A prosthetic hand bends at the wrist about this axle, which also slides to work the wrist's lock. Positions are along the axle from the hand's middle, positive toward the little finger, with the wrist locked.

- Runs in 8 mm bores: two lugs of the base, 12 to 16.5 mm either side, where the lock arm's pins keep it from turning, and two cheeks of the hand, 7.5 to 11.85 mm, which turn on it.
- Slides 3.2 mm toward the thumb side to unlock. A sprung 3 mm ball, square to the axle at +14.25, must hold both settings.
- Carries a 3 mm lock arm with a 6 mm hole, from -19.5 to -16.5, which must move with it.
- Carries a push button with an 8.05 mm bore, from +19.7 to +33.
- Is pushed back by a finger through a soft cover, whose hollow ends at -38.8.
- Bears 1.6 kN across it, between a cheek and its lug.
- Gets wet. 150 a year.

The axle has to slide, let the hand's cheeks turn on it and stay free of rust, so it is turned from 303 stainless, which cuts cleanly. The journal is 7.96 mm, 0.04 under its bores. The load shears it between cheek and lug: 1600 / 49.8 = 32 MPa.

Two grooves lie 3.2 mm apart, at 14.25 and 17.45, so the ball drops into one at each end of the stroke. Each is 1.76 mm wide at the surface and 0.48 mm deep. The ball rests on the groove's edges without reaching its floor, and a push along the axle lifts it out.

Toward the thumb the axle steps down. The arm slides freely over 5.9 mm, then presses onto a 6.03 mm seat against the shoulder at -16.5. Beyond the arm the thin end runs on to -35, so a finger can reach it through the cover. Unlocked it stands at -38.2, still 0.6 mm inside the hollow.

The part in build123d (millimetres):

```python
"""Wrist axle. The flexion axle, which also slides to work the lock. Two grooves take the detent ball."""

from build123d import *

LUG_X = (12, 16.5)
WRIST_AXLE_D = 8
LOCK_TRAVEL = 3.2
ARM_T, ARM_SEAT, AXLE_SPAN = 3, 6, (-35, 33)
DETENT_X = 14.25
DETENT_V = 0.9


def turned(profile):
    """Revolves a half section (radius, z) about z."""
    revolve(Face(Wire.make_polygon([(r, 0, z) for r, z in profile])), Axis.Z)


ARM_X = -LUG_X[1] - ARM_T
WRIST_AXLE_PROFILE = [(0, AXLE_SPAN[0]), (ARM_SEAT / 2 - 0.5, AXLE_SPAN[0]), (ARM_SEAT / 2 - 0.05, AXLE_SPAN[0] + 0.5), (ARM_SEAT / 2 - 0.05, ARM_X - 0.5), (ARM_SEAT / 2 + 0.015, ARM_X), (ARM_SEAT / 2 + 0.015, -LUG_X[1]),
                      (WRIST_AXLE_D / 2 - 0.4, -LUG_X[1]), (WRIST_AXLE_D / 2 - 0.02, 0.4 - LUG_X[1]), (WRIST_AXLE_D / 2 - 0.02, AXLE_SPAN[1] - 0.5), (WRIST_AXLE_D / 2 - 0.5, AXLE_SPAN[1]), (0, AXLE_SPAN[1])]

with BuildPart() as axle:
    turned(WRIST_AXLE_PROFILE)
    for z in (DETENT_X, DETENT_X + LOCK_TRAVEL):
        r = WRIST_AXLE_D / 2
        revolve(Face(Wire.make_polygon([(r, 0, z - DETENT_V), (r - 0.5, 0, z - DETENT_V + 0.5), (r - 0.5, 0, z + DETENT_V - 0.5), (r, 0, z + DETENT_V)])), Axis.Z, mode=Mode.SUBTRACT)

result = axle.part
```
